This part guides a 6.35 mm plug into a stereo jack, mounts the jack in a panel and holds its contact stack together. The datum is the front face, where the plug's shoulder seats.

- Panel: 1 to 4 mm thick, hole 9.6 to 10 mm, clamped from the front by a 3/8-32 UNEF nut 2.4 mm thick on a 0.5 mm washer.
- Stack: from 8.7 to 11.5 mm. Its front and rear wafers have 7.7 mm holes. A nylon ring and the rearmost bronze plate have 7.5 mm holes, and neither may turn. The three layers between those wafers have 8.9 mm holes that the clamp must cover.
- Behind the stack: an 11 mm tool has access during assembly. Afterwards a spring stands 12.5 mm back, near the bore.

Loads are 1 N m on the nut and 100 N on the front face. Hands are damp. We need 100,000 a year.

The stack has to be clamped without loose fasteners, so the rear end becomes a rivet. That calls for a ductile brass: C260, turned from bar and nickel plated.

The bore is 6.45 mm. Panel, washer and nut take up to 6.9 mm, so a 7.8 mm barrel leaves room for the 0.5 mm nose chamfer. A relief 8.5 mm across lets the threading tool run out before the flange, which is 12.7 mm across and overlaps the largest hole by 1.35 mm a side.

The collar is 7.4 mm across, with 48 knurl teeth reaching 7.6 mm. They overlap the 7.5 mm holes by 0.05 mm a side. Its tail has a 0.475 mm wall and rolls out to a rim 9.0 mm across, just past the 8.9 mm holes. The rim ends 11.9 mm back, clear of the spring. The tail's end, 6.93 mm in mean diameter, becomes the 9.0 mm edge, a 30% stretch, so the first pieces must be checked for splits.

At the relief, 525 N of nut tension over 24 mm² gives 22 MPa.

CAD program (FreeCAD, mm):

```python
"""Bushing."""

import math
import FreeCAD as App
import Part
from FreeCAD import Vector

THREAD_D = 9.525
BORE = 6.45  # takes the 6.35 plug of IEC 60603-11
BARREL, NOSE_CHAMFER, MOUTH_CHAMFER = 7.8, 0.5, 0.25
RELIEF_D, RELIEF_W = 8.5, 1.3  # thread relief
FLANGE_D, FLANGE_T = 12.7, 0.9
SERRATIONS, SERRATION_DEPTH, SERRATION_W = 60, 0.12, 0.2
COLLAR_D, TAIL_L, TAIL_CHAMFER = 7.4, 1.15, 0.15  # collar, and its tail before rolling
KNURL_D = 7.6
KNURL_TEETH = 48
RIM_D, RIM_T, RIM_R = 9.0, 0.4, 0.3  # the tail as rolled over; it covers the plates' round holes, and a wider one would split
WAFER_T, TIP_T, SHORT_T = 0.5, 0.5, 0.4
LAYERS = [WAFER_T, TIP_T, WAFER_T, SHORT_T, WAFER_T, SHORT_T]
Z_FRONT = BARREL + FLANGE_T
Z_RIM = Z_FRONT + sum(LAYERS)
rolled = True

bore, crest, relief, flange, collar, rim = (d / 2 for d in (BORE, THREAD_D, RELIEF_D, FLANGE_D, COLLAR_D, RIM_D))
body = [(bore, MOUTH_CHAMFER), (bore + MOUTH_CHAMFER, 0), (crest - NOSE_CHAMFER, 0), (crest, NOSE_CHAMFER),
        (crest, BARREL - RELIEF_W), (relief, BARREL - RELIEF_W), (relief, BARREL),
        (flange, BARREL), (flange, Z_FRONT), (collar, Z_FRONT)]
if rolled:
    tail = [(collar, Z_RIM), (rim, Z_RIM), (rim, Z_RIM + RIM_T), (bore, Z_RIM + RIM_T)]
else:
    end = Z_RIM + TAIL_L
    tail = [(collar, end - TAIL_CHAMFER), (collar - TAIL_CHAMFER, end), (bore, end)]

profile = [Vector(r, 0, z) for r, z in body + tail]
part = Part.Face(Part.makePolygon(profile + profile[:1])).revolve(Vector(0, 0, 0), Vector(0, 0, 1), 360)
if rolled:
    top = max(part.Faces, key=lambda face: face.CenterOfMass.z)
    part = part.makeFillet(RIM_R, top.Edges)

crests_and_roots = [
    Vector(r * math.cos(2 * math.pi * i / KNURL_TEETH), r * math.sin(2 * math.pi * i / KNURL_TEETH), Z_FRONT)
    for tooth in range(KNURL_TEETH)
    for r, i in ((KNURL_D / 2, tooth), (collar, tooth + 0.5))
]
knurl = Part.Face(Part.makePolygon(crests_and_roots + crests_and_roots[:1])).extrude(Vector(0, 0, Z_RIM - Z_FRONT))
knurl = knurl.cut(Part.makeCylinder(bore, Z_RIM - Z_FRONT, Vector(0, 0, Z_FRONT)))
part = part.fuse(knurl)

# the lathe knurls no face, so the flange is serrated at its rear edge only and the collar's knurl locks the stack
corners = [
    Vector(flange + x, y, Z_FRONT)
    for x, y in ((SERRATION_DEPTH, 0), (0, SERRATION_DEPTH), (-SERRATION_DEPTH, 0), (0, -SERRATION_DEPTH))
]
serration = Part.Face(Part.makePolygon(corners + corners[:1])).extrude(Vector(0, 0, -SERRATION_W))
serrations = [
    serration.rotated(Vector(0, 0, 0), Vector(0, 0, 1), 360 * i / SERRATIONS)
    for i in range(SERRATIONS)
]
result = part.cut(serrations).removeSplitter()
Part.show(result)
```
